Design the lower half of the watertight unit in a pool robot, for 2 m depth. Datum: pool floor and central axis. The lid meets it at 72.2 mm, with eight 2.9 mm screws at radius 63.2 and an O-ring, 114 x 2.5 mm, round a spigot of yours. The unit drops through a 120 mm hole in the filter's frame and must press on that frame's top, at 66.5, inside radius 68.4. The robot's belly is at 6.5. Inside go a battery pack, 19 x 56 x 69.5 mm, centred at x = 33, and two ballast stacks, 0.73 kg in all, 28.6 mm high, at the ±y sides. The lid's motor, 38.5 mm across, hangs between them on the axis, its terminals down to 23 mm. Through the floor go a 12 mm switch at (-36, -10), with a rubber boot whose lip seals between its head and the floor, an M8 charging socket at (-36, 10) with an 8 x 1.5 O-ring, and two M4 probes at radius 16, 45 and 135 degrees, with 4 x 1 O-rings. The socket gets a rubber plug, 15.5 mm across, with its strap screwed at (-19, 3). 50,000 a year.

A round can resists pressure best and gives the O-ring a plain circle. I injection mould it in ABS, 114 mm across, with 3.4 mm walls and its floor at 16 mm, so switch and socket stay above the belly. At 0.02 MPa the floor sees about 0.75 x 0.02 x 53² / 3.4² = 3.6 MPa, which leaves plenty for the holes in it.

The 3 mm flange carries the lid's screws outside the O-ring. A thin skirt under its edge reaches down to the filter's frame.

Inside, a cradle 28 mm high holds the pack. Ribs and a bulkhead box in the ballast, so its screws don't have to hold it sideways. The pilots in their posts are blind and end 1 mm above the floor, so a cracked post doesn't open a leak.

The glands are 1.15 mm deep for the socket's ring and 0.75 mm for the probes', a squeeze of about 25%. A collar with a 14.7 mm bore grips the rubber plug.

The part in CadQuery (millimetres):

```python
"""Housing."""

from math import cos, radians, sin, tan
import cadquery as cq

DRAFT = 0.7
WALL = 3.4
SCREEN_Z = 63.5
SCREEN_T = 3
SCREEN_TOP = SCREEN_Z + SCREEN_T
CAN_R = 57
CAN_Z = 16
FLANGE_Z = 69.2
LID_Z = 72.2
CAN_FLOOR = CAN_Z + WALL
LID_R, LID_SCREW_AT, LID_SCREWS = 68, 63.2, 8
CELL_D = 19
CELLS = 3
PACK_X = 33
CRADLE_H = 28
SWITCH_AT = (-36, -10)
SWITCH_D = 12
JACK_AT = (-36, 10)
JACK_D = 8
CAP_D = 14.6
CAP_Z = 10
TETHER_AT = (-19, 3)
PROBE_AT = 16
PROBES = (45, 135)
PROBE_D = 4
JACK_GLAND, PROBE_GLAND = (1.5, 11.8, 1.15), (1, 6.6, 0.75)  # O-ring's cord, gland's diameter and depth; flange and heads seat on the housing round them
BALLAST_R = 51.5
BALLAST_T = 4.76
BALLAST_PLATES = 6
BALLAST_POST_H = 14
BALLAST_RIBS, BALLAST_RIB_T, BALLAST_PLAY, BULKHEAD_X = (48, 72, 96, 120, 144), 2.2, 0.15, -23  # ribs, bulkhead and cradle box the plates in; the posts only take the screws
BALLAST_EDGE, BALLAST_STEP = 21.5, (19, 32)
BALLAST_POSTS = [(-26, 32), (6, 38)]
BALLAST_TOP = CAN_FLOOR + BALLAST_PLATES * BALLAST_T
SMALL = (2.2, 1.75, 2.5, 5.4)
MEDIUM = (2.9, 2.3, 3.2, 7)


def lean(length, draft=DRAFT):
    """How far a drafted wall moves in over its length."""
    return abs(length) * tan(radians(draft))


def level(z):
    return cq.Workplane("XY", origin=(0, 0, z))


def peg(points, d, z0, z1, draft=DRAFT):
    """Round bosses or cored holes at points, d across at z0, that narrow toward z1."""
    return level(z0).pushPoints(points).circle(d / 2).extrude(z1 - z0, taper=draft)


def pilot(points, size, z0, z1):
    """Cored blind holes for thread-forming screws, which enter at z0."""
    return peg(points, size[1] + lean(z1 - z0, 0.6), z0, z1, draft=0.6)


def pack(z0, z1, inset):
    """The pack's outline at z0, extruded to z1 with draft."""
    width = CELL_D - 2 * inset
    return level(z0).center(PACK_X, 0).slot2D((CELLS - 1) * CELL_D + width, width, 90).extrude(z1 - z0, taper=DRAFT)


def rib(length, width, x):
    """A drafted rib that stands on the can's floor."""
    return level(CAN_FLOOR).center(x, 0).rect(length, width).extrude(rib_top - CAN_FLOOR, taper=0.55)


BALLAST_SCREWS = [(x, side * y) for side in (1, -1) for x, y in BALLAST_POSTS]

rest, step_y, rib_top = SCREEN_TOP, BALLAST_STEP[1], BALLAST_TOP - 1
can = (
    cq.Workplane("XZ")
    .polyline([(0, CAN_Z), (CAN_R - 0.7, CAN_Z), (CAN_R, FLANGE_Z), (LID_R - 1.7, FLANGE_Z), (LID_R - 1.6, rest), (LID_R - 0.1, rest), (LID_R, LID_Z),
               (CAN_R, LID_Z), (CAN_R - 0.1, LID_Z + 4.2), (CAN_R - 0.8, LID_Z + 5), (CAN_R - WALL + 0.1, LID_Z + 5), (CAN_R - WALL - 0.7, CAN_FLOOR), (0, CAN_FLOOR)])
    .close()
    .revolve(360, (0, 0, 0), (0, 1, 0))
)
can = can.edges("%CIRCLE").filter(lambda e: abs(e.Center().z - CAN_Z) < 0.01).fillet(4)
can = can.edges("%CIRCLE").filter(lambda e: abs(e.Center().z - CAN_FLOOR) < 0.01).fillet(1)
can = can.cut(level(FLANGE_Z).polarArray(LID_SCREW_AT, 0, 360, LID_SCREWS).circle(MEDIUM[2] / 2).extrude(LID_Z - FLANGE_Z))

# the pack's cradle, and the ballast's ribs and posts; the bulkhead also keeps the leads' slack away from the motor
can = (
    can.union(pack(CAN_FLOOR, CAN_FLOOR + CRADLE_H, inset=-2.6))
    .union(rib(BALLAST_RIB_T + 0.4, 2 * (step_y - BALLAST_PLAY), PACK_X))
    .cut(pack(CAN_FLOOR + CRADLE_H, CAN_FLOOR, inset=-0.6))
    .union(rib(BALLAST_RIB_T + 0.4, 2 * (BALLAST_EDGE - BALLAST_PLAY), BULKHEAD_X))
)
edge_rib = rib(3, BALLAST_RIB_T + 0.4, BALLAST_R + BALLAST_PLAY + 1.5)
for angle in [side * a for side in (1, -1) for a in BALLAST_RIBS]:
    can = can.union(edge_rib.rotate((0, 0, 0), (0, 0, 1), angle))
can = (
    can.union(peg(BALLAST_SCREWS, MEDIUM[3], CAN_FLOOR, CAN_FLOOR + BALLAST_POST_H))
    .cut(pilot(BALLAST_SCREWS, MEDIUM, CAN_FLOOR + BALLAST_POST_H, CAN_FLOOR + 1))
)

# switch, charging socket with its cap's collar, and water probes
probes = [(PROBE_AT * cos(radians(a)), PROBE_AT * sin(radians(a))) for a in PROBES]
can = (
    can.cut(peg([SWITCH_AT], SWITCH_D + 0.3, CAN_FLOOR, CAN_Z, draft=0))
    .union(peg([JACK_AT], CAP_D + 3.8, CAN_Z, CAP_Z))
    .cut(peg([JACK_AT], CAP_D + 0.1, CAP_Z, CAN_Z))
    .cut(peg([JACK_AT], JACK_D + 0.3, CAN_FLOOR, CAN_Z, draft=0))
    .cut(peg([JACK_AT], JACK_GLAND[1], CAN_Z, CAN_Z + JACK_GLAND[2], draft=0))
    .union(peg([TETHER_AT], SMALL[3], CAN_Z, CAP_Z))
    .cut(peg([TETHER_AT], SMALL[1], CAP_Z, CAN_Z + 0.5, draft=0))
    .cut(peg(probes, PROBE_D + 0.2, CAN_FLOOR, CAN_Z, draft=0))
    .cut(peg(probes, PROBE_GLAND[1], CAN_Z, CAN_Z + PROBE_GLAND[2], draft=0))
)

result = can
```
